- Closes the rear of a four-drawer freezer rack, ties its five decks together there, and is the end stop for the drawers.
- Decks: 136.6 mm wide outside, with flat side flanges 14 mm high. From the freezer's shelf, these start at 1.5, 47.9, 94.3, 140.6 and 173.5 mm. The lower four decks butt against this part with rear hems 128 mm wide; the top deck's hem lies higher, at 185.5 to 187.5 mm. All the side flanges end 1 mm short of this part's inner face.
- Drawers: each strikes it with a thin horizontal edge, the highest 183.6 mm above the freezer's shelf. A full drawer weighs 1.5 kg and may be pushed home hard.
- The frame's sides are open, so this part must also keep the rack from leaning sideways.
- It must clear the freezer's shelf and stay below 187.5 mm.
- Racks stand side by side: at most 1 mm more on each flank.
- 1,000 a year; -86 °C to 121 °C.

One folded channel does the work of a panel and two rear posts. The closed web stops the drawers and, as a flat sheet across the frame, keeps it from leaning sideways. The flanges lap outside the decks. It is laser-cut from 0.8 mm stainless 304 and bent twice.

The inside width is 136.6 mm, equal to the decks, so the laps close without gaps. At 184.5 mm high and set 0.5 mm above the freezer's shelf, it reaches 185 mm, above the highest drawer's edge.

The flanges are 18 mm deep to take two spot welds per deck on each side. The first sits 7.5 mm from the outer face, which leaves room for a 13 mm electrode beside the web. The second is 4.5 mm from the free edge and 3 mm higher or lower, to spread the pair. All twenty places are marked on the outside.

The part in CadQuery (millimetres):

```python
"""Back. Back panel, whose flanges are the rear posts. It lies on its outer face, y up the rack."""

import cadquery as cq

WIDTH = 138.2
HEIGHT = 187.5
LEVELS = 4
SHEET, PLATE = 0.5, 0.8  # thin enough for a rack under 5 kg
BEND_R, HEM_R = 0.8, SHEET  # inside: on the bends of both, and on hems
HEM = HEM_R + SHEET  # a hem's outside radius
CORNER_R = 1.5
HEM_DROP = 2 * HEM - SHEET  # the rack stands on the two hems of its base
PITCH = (HEIGHT - HEM_DROP - SHEET) / LEVELS
UNDERSIDES = [HEM_DROP + n * PITCH for n in range(LEVELS + 1)]  # of the shelves and the cover
FLANGE = 14
POST_H = 184.5
POST_Z = 0.5
BACK_FLANGE = 18
SPOT_D, SPOT_DEPTH = 2.5, 0.15  # the electrodes' dents; on the machines they are only laser rings that mark the welds' places
SPOT_EDGE, SPOT_CORNER, SPOT_STAGGER = 4.5, 7.5, 3  # SPOT_CORNER leaves room for a 13 mm electrode beside the back's web
LAPS = [(z + FLANGE / 2 - POST_Z, 1) for z in UNDERSIDES[:-1]] + [(HEIGHT - FLANGE / 2 - POST_Z, -1)]  # each flange's middle on a post, and its way
BACK_SPOTS = [spot for z, way in LAPS for spot in ((z, SPOT_CORNER), (z + way * SPOT_STAGGER, BACK_FLANGE - SPOT_EDGE))]
ON_BASE = (True, False, False)


def channel(width, height, length, t, r=BEND_R):
    """Folded U along y, by its outside sizes."""
    inside = (
        cq.Workplane("XY", origin=(0, 0, t))
        .box(width - 2 * t, length, height, centered=ON_BASE)
        .edges("|Y and <Z")
        .fillet(r)
    )
    return (
        cq.Workplane("XY")
        .box(width, length, height, centered=ON_BASE)
        .edges("|Y and <Z")
        .fillet(r + t)
        .cut(inside)
    )


back = (
    channel(WIDTH, BACK_FLANGE, POST_H, PLATE)  # the closed web stops the drawers
    .edges("|X and >Z")
    .fillet(CORNER_R)
)
dents = (
    cq.Workplane("YZ", origin=(WIDTH / 2, 0, 0))
    .pushPoints(BACK_SPOTS)
    .circle(SPOT_D / 2)
    .extrude(-SPOT_DEPTH)
)
back = back.cut(dents).cut(dents.mirror("YZ"))

result = back
```
